When a laden cart takes a bend, its fixed rear wheels scrub and push their bogie sideways against bronze guide pads. Each pad is bolted to an upright wall, and this part backs that wall.

Sizes are across the cart from the bogie's middle line, and up from the floor.
- The wall's back face is at 194.2 mm; it reaches down to 545 behind the pad.
- The pad pushes with up to 150 kN, centred at height 650.
- Deck underside at 925. In half of the places the cart's side plate stands at 440.
- Pad screws, with 18 mm heads, stand 48 mm either side of this part's centre plane. So does a 20 mm hole for a grease gun. All must stay reachable.
- Tyres below can rise to 520.
- Yearly need: 96.

The rib is a short cantilever hanging from the deck. It fills the 246 mm from the wall to the side plate, so it can be welded to wall, deck and, where there is one, side plate.

At the deck the pad's force gives 150 kN × 275 mm = 41 kN m. On a section of 246 × 60 mm that is 68 MPa, low for S355. Below height 640 there is little moment left, so the free edge slopes in to a foot 60 mm wide at 545, which also stays clear of the tyres.

The thickness of 60 mm has to pass between the screws and the grease holes. It leaves 9 mm to the screw heads and 8 to the holes. Plate this thick is flame cut, and the straight-sided outline needs no machining.

The part in build123d (millimetres):

```python
"""Pedestal rib."""

from functools import cache
from build123d import *

WIDTH = 3180
DECK_Z = 950
SKIN_T = 15
DECK_T = 25
INNER_Y = WIDTH / 2 - SKIN_T
CEILING_Z = DECK_Z - DECK_T
MODULE_Y = 1135
GIRDER_Z = 640
SADDLE_T = 25
PEDESTAL_T = 60
PEDESTAL_Z = 545
PAD_T = 20
PAD_PLAY = 0.2
PAD_SHIM_T = 4  # picked from 0.5 to 8 for each pad, once frame and bogie are measured, to set the play
WEAR_T = 5
BOGIE_Y = 115
BOGIE_WEB_T = 25
SADDLE_GAP = BOGIE_Y + BOGIE_WEB_T + WEAR_T + PAD_PLAY + PAD_T + PAD_SHIM_T


def outline(points):
    """A face through the points, looking up whichever way they run."""
    area = sum(a[0] * b[1] - a[1] * b[0] for a, b in zip(points, [*points[1:], points[0]]))
    return Face(Wire.make_polygon(points if area > 0 else points[::-1]))


SADDLE_Y = SADDLE_GAP + SADDLE_T


@cache
def make_pedestal_rib():
    """Backs a guide pad against the side force of tyres that scrub.
    Drawn lying flat: x runs across the cart from the bogie's middle line, y is the height above the floor,
    and the thickness runs from z = 0, so the centre plane is at half of it."""
    far = INNER_Y - MODULE_Y
    with BuildPart() as rib:
        extrude(outline([(SADDLE_Y, PEDESTAL_Z), (SADDLE_Y + PEDESTAL_T, PEDESTAL_Z), (far, GIRDER_Z), (far, CEILING_Z), (SADDLE_Y, CEILING_Z)]), amount=PEDESTAL_T)
    return rib.part


result = make_pedestal_rib()
```
